This upright holds a pipe rack's beam above the floor. The beam is a hollow section 80 wide, with its level underside 580 mm above the floor. Below is a foot plate 10 mm thick and, at its narrowest, 86 wide. At worst the upright carries 5 kN from stored pipes, and 1 kN sideways at its top when a rolling pipe is stopped. In some places another frame's face runs 50 mm from the upright's axis. A machine has 28 of them and four machines are built a year, so 112 are needed.

Between the foot's top at 10 and the beam's underside at 580 there are 570 mm, and both faces are level. The part is therefore a hollow section with two square saw cuts, welded at both ends.

I choose 70 x 70 x 4 in mild steel. On the 86 mm foot it leaves 8 mm a side for a fillet weld. The 80 mm beam has corners of radius 8, so its underside is flat over only 64 mm. Two of the post's faces therefore stand 3 mm beyond the flat, with a gap of 0.6 mm above them, and the weld there fills this gap and lies against the rounded corner. Beside the neighbouring frame it leaves 15 mm.

Strength doesn't press. The 5 kN give about 5 MPa over some 1000 mm². The sideways 1 kN at 570 mm gives 570 N m at the foot, or under 30 MPa. A square section is equally stiff both ways, so it can't be welded in the wrong way round.

CAD program (build123d, mm):

```python
"""Post. z = 0 is the top of its foot plate, 10 above the floor."""

import math
from functools import cache
from build123d import *

RACK_Z = 640
SKID = (80, 60, 4)
POST = (70, 70, 4)
FOOT_T = 10
SKID_Z = RACK_Z - SKID[1]
CUT = Mode.SUBTRACT


def sin(degrees):
    return math.sin(math.radians(degrees))


def cos(degrees):
    return math.cos(math.radians(degrees))


def block(w, h, start, end, at=(0, 0), r=0, plane=Plane.XY, mode=Mode.ADD):
    """A prism w x h, with corner radius r, along the plane's normal."""
    with BuildSketch(plane.offset(start)) as outline:
        with Locations(at):
            RectangleRounded(w, h, r) if r else Rectangle(w, h)
    extrude(outline.sketch, amount=end - start, dir=plane.z_dir, mode=mode)


def tube(section, start, end, plane=Plane.XY):
    """Hollow section to EN 10219."""
    w, h, wall = section
    block(w, h, start, end, r=2 * wall, plane=plane)
    block(w - 2 * wall, h - 2 * wall, start, end, r=wall, plane=plane, mode=CUT)


def mitre(point, normal):
    """Cuts away what lies on the normal's side."""
    split(bisect_by=Plane(point, z_dir=normal), keep=Keep.BOTTOM)


def post(top, slope=0):
    with BuildPart() as upright:
        tube(POST, 0, top - FOOT_T + 10)
        mitre((0, 0, top - FOOT_T), (sin(slope), 0, cos(slope)))
    return upright.part


@cache
def make_post():
    return post(SKID_Z)


result = make_post()
```
